- Keeps a switch box's door shut while the switch is ON. It hangs inside the door and hooks under a steel finger of the switch.
- Datum: its pivot, an 8 mm shoulder 2.4 long on a bracket, 17.5 below the door's sheet. Right is positive.
- At ON the finger spans -5.2 to +10.8, with its underside 35 below the pivot. At OFF it is gone.
- A supervisor frees the door with a screwdriver through a 10 mm hole, 7.5 right of the pivot and 24 in front of the bracket's face.
- The door must also shut over the finger.
- A 19 N return spring pulls right from a point 21 left, 18.6 below and 11 in front. The bracket has a stop ledge 17.6 below, from 34 to 48 right.
- Load: 200 N at the door's edge, 476 from its hinge; the catch is at 280.
- 1,000 a year, indoors.

A pull of 200 N at the door's edge becomes 200 x 476 / 280 = 340 N here. I cut the catch from 2 mm S355, fold two tabs and powder coat it, with the pivot hole bare.

The barb's ledge lies 40 mm below the pivot, 5 mm under the finger, and reaches to both sides of the pivot's line. If the catch starts to swing out, the contact moves to the finger's left edge and draws it back. The neck is 8.3 mm wide there and stands 11.7 mm off the pivot's line, where the load settles: 340 x 11.7 / 23 + 340 / 16.7 = about 193 MPa, against 355 yield.

The barb's underside slopes at 38°, so a closing door pushes it aside over the finger. It needs about 19° to clear; at 20° a tail meets the bracket's ledge.

The top tab lies against the door's sheet as the rest stop. It has a 2.5 x 7 mm slot under the release hole, so the screwdriver has an edge to push. A low ear takes the spring.

The part in build123d (millimetres):

```python
"""Door catch."""

from build123d import *

DEPTH = 222
SHEET = 1.5
WALL = 2
RIM = DEPTH - SHEET
RELEASE_AT = (159.5, 18)
PULL_OUT = 11
PULL_TAB = 9
SHOULDER_D = 8
EYE = SHOULDER_D + 0.3
CATCH_X, CATCH_Y, CATCH_Z, CATCH_SWING, CATCH_TAIL, CATCH_EAR = 152, 42, 203, 20, (46, -1), -21


def polar(r, angle):
    return Vector(r, 0).rotate(Axis.Z, angle)


LEDGE = Vector(CATCH_TAIL).rotate(Axis.Z, -CATCH_SWING).Y - 0.9
CUT = Mode.SUBTRACT


def rect(x0, y0, x1, y1, r=0, mode=Mode.ADD):
    with Locations(((x0 + x1) / 2, (y0 + y1) / 2)):
        if r:
            RectangleRounded(abs(x1 - x0), abs(y1 - y0), r, mode=mode)
        else:
            Rectangle(abs(x1 - x0), abs(y1 - y0), mode=mode)


def discs(d, *points, mode=Mode.ADD):
    with Locations(*points or [(0, 0)]):
        Circle(d / 2, mode=mode)


def holes(d, *points):
    discs(d, *points, mode=CUT)


def strip(t, *points):
    """Section of a strip along its centre line, bent at an inside radius of t."""
    with BuildSketch(mode=Mode.PRIVATE) as s:
        for side in (Side.LEFT, Side.RIGHT):
            with BuildLine():
                Polyline(*points)
                offset(amount=t / 2, side=side, kind=Kind.INTERSECTION)
            make_face()
        for before, corner in zip(points, points[1:-1]):
            fillet(vertices().sort_by_distance(corner)[:2].sort_by_distance(before)[0], t)
            fillet(vertices().sort_by_distance(corner)[0], 2 * t)
    add(s.sketch)


def flange(t, way, reach, span, height):
    """A flange on a plate that lies on z = 0. Its outside stands at reach toward the angle way; a negative height folds it down."""
    with BuildSketch(Plane.XZ.rotated((0, 0, way)).offset(-span[0])) as s:
        strip(t, (reach - 3 * t, t / 2), (reach - t / 2, t / 2), (reach - t / 2, height + t * (height < 0)))
    extrude(s.sketch, span[1] - span[0], dir=polar(1, way + 90))


def spring_eye(place):
    """A pierced tongue for the hook of a spring that ends at place and pulls toward its +x."""
    with Locations(place * Pos(-0.65, 0)):
        Cylinder(3.5, WALL)
        Cylinder(1.25, WALL, mode=CUT)


top = RIM - CATCH_Z
with BuildPart() as p:
    with BuildSketch():  # barb, spring ear and stop tail
        Polygon((-16, -46), (-8, -54), (8, -41.5), (8, -40), (-7.5, -40), (-5, -16), (10, -5), CATCH_TAIL, (CATCH_TAIL[0], 7),
                (16, 7), (16, top - 4), (0, top - 4), (0, 10), (-10, 10), (-15, -10), align=None)
        rect(CATCH_EAR - PULL_TAB, LEDGE + WALL, -9, LEDGE + WALL + PULL_TAB)
        holes(EYE)
    extrude(amount=WALL)
    flange(WALL, 90, top, (-16, 0), 33)
    flange(WALL, 270, WALL - LEDGE, (CATCH_EAR - PULL_TAB, CATCH_EAR), PULL_OUT + 5)
    spring_eye(Pos(CATCH_EAR, LEDGE - WALL / 2, PULL_OUT) * Rot(90, 0, 0))
    with Locations((RELEASE_AT[0] - 1 - CATCH_X, top, CATCH_Y - RELEASE_AT[1] + 1)):
        Box(2.5, 3 * WALL, 7, mode=CUT)  # screwdriver slot under the release hole

result = p.part
```
